Design the connector that holds two beams of a building toy face to face. Each kit has 70, so 3.5 million a year.

A beam is 7.8 mm thick, and neighbouring beams stand on an 8 mm pitch. Its hole is 4.9 mm in diameter and widens at each face to a recess of 6.2 mm, 0.8 mm deep. From the plane where two beams meet, each hole's far shoulder is therefore 7.1 mm away.

An eight-year-old must be able to push an end in with a thumb, under 15 N, and pull it out again by hand many times. It should hold at least 10 N and not rattle. Several connectors often join the same two beams, so it must put up with small errors in the hole pitch. It may not stand proud of the beams.

It must snap and unsnap many times, which asks for a springy, slippery plastic: acetal, injection moulded lying in the parting face.

A collar of 5.9 mm sits in the two facing recesses and stops the pin halfway. Each end is slit for 6 mm into two prongs. A lip on each prong stands 0.2 mm beyond the hole and springs out behind the far shoulder. Bending a prong by 0.2 mm over 5.3 mm strains it by about 3 × 0.85 × 0.2 / 5.3² = 1.8%, which acetal bears. I estimate 10 N in and 15 N out, to be tested.

The shank is 4.8 mm, so its 0.1 mm of play takes up pitch errors. A small ridge on each prong grips the hole and stops the rattle. A 3.2 mm bore keeps the walls thin. The collar has two flats, 5.2 mm apart, so the stub of the gate stays clear of the recess. At 15.8 mm long, nothing stands out.

The part in FreeCAD (millimetres):

```python
"""Pin."""

import FreeCAD as App
import Part
from FreeCAD import Vector

PITCH = 8
HALF = PITCH / 2
GRIP = 0.1  # interference of what springs: slotted pin ends and clips
HOLE = 4.9
RECESS_DEPTH = 0.8
PIN_SHANK, PIN_BORE, PIN_COLLAR, PIN_FLATS = 4.8, 3.2, 5.9, 5.2  # the shank's play takes up the scatter of the hole pitch; sprung ridges grip
PIN_LIP = 0.2
PIN_SLOT = 1.4
PIN_SLOT_L = 6


def lathed(profile):
    """A round body about X from its half section: (x, radius)."""
    points = [Vector(x, 0, r) for x, r in profile]
    face = Part.Face(Part.makePolygon(points + points[:1]))
    return face.revolve(Vector(0, 0, 0), Vector(1, 0, 0), 360)


def pin_end(length):
    """Half section from the collar to the tip, along x."""
    r = PIN_SHANK / 2
    return [(0.8, PIN_COLLAR / 2), (0.8, r), (length - 0.5, r), (length - 0.1, r - 0.3)]


def crescents(start, crest, end, rise):
    """Two beads that stand rise beyond the hole on the y axis. Each is the shank's own circle, set off that way, so it passes the hole once its prong has sprung back by rise."""
    r, shift = PIN_SHANK / 2, rise + (HOLE - PIN_SHANK) / 2
    bead = lathed([(start, 0), (start, r - shift - 0.04), (crest[0], r), (crest[1], r), (end, r - shift - 0.1), (end, 0)])
    bead.translate(Vector(0, shift, 0))
    side = Part.makeBox(end - start + 2, PITCH, PITCH, Vector(start - 1, 0.4, -HALF))
    bead = bead.common(side)
    return [bead, bead.mirror(Vector(0, 0, 0), Vector(0, 1, 0))]


def pin_beads(length):
    """On each prong a ridge that grips the hole, and the lip, with a nose of 38 degrees and a back of 49."""
    edge = length - RECESS_DEPTH - 0.1
    ridges = crescents(length - 4.2, (length - 3.6, edge - 0.5), edge - 0.2, GRIP / 2)
    lips = crescents(edge - 0.05, (edge + PIN_LIP, edge + PIN_LIP + 0.1), length - 0.15, PIN_LIP)
    return ridges + lips


def pin_slot(start, end, width=PIN_SLOT):
    r = width / 2
    a, b = start + r, end - r
    outline = Part.Wire([
        Part.LineSegment(Vector(a, -r, -HALF), Vector(b, -r, -HALF)).toShape(),
        Part.Arc(Vector(b, -r, -HALF), Vector(end, 0, -HALF), Vector(b, r, -HALF)).toShape(),
        Part.LineSegment(Vector(b, r, -HALF), Vector(a, r, -HALF)).toShape(),
        Part.Arc(Vector(a, r, -HALF), Vector(start, 0, -HALF), Vector(a, -r, -HALF)).toShape(),
    ])
    return Part.Face(outline).extrude(Vector(0, 0, 2 * HALF))


def collar_flats():
    """Two flats, no higher than the lips, keep the gate's stub off the recess"""
    return [Part.makeBox(2, 1, 2 * HALF, Vector(-1, y, -HALF)) for y in (-PIN_FLATS / 2 - 1, PIN_FLATS / 2)]


def friction_pin(left, right):
    """A pin along x with its collar at the origin. An end goes in with about 10 N and comes out with about 15."""
    profile = [(-x, r) for x, r in reversed(pin_end(left))] + pin_end(right)
    part = lathed([(0.1 - left, 0), *profile, (right - 0.1, 0)])
    for flat in collar_flats():
        part = part.cut(flat)
    beads, slots = [], []
    for length, turn in ((left, 180), (right, 0)):
        placement = App.Placement(Vector(0, 0, 0), App.Rotation(Vector(0, 0, 1), turn))
        beads += [bead.transformed(placement.toMatrix()) for bead in pin_beads(length)]
        slots.append(pin_slot(length - PIN_SLOT_L, length + HALF).transformed(placement.toMatrix()))
    part = part.multiFuse(beads).removeSplitter()
    for slot in slots:
        part = part.cut(slot)
    bore = Part.makeCylinder(PIN_BORE / 2, 2 * (left + right), Vector(-left - right, 0, 0), Vector(1, 0, 0))
    return part.cut(bore).removeSplitter()


result = friction_pin(PITCH, PITCH)
Part.show(result)
```
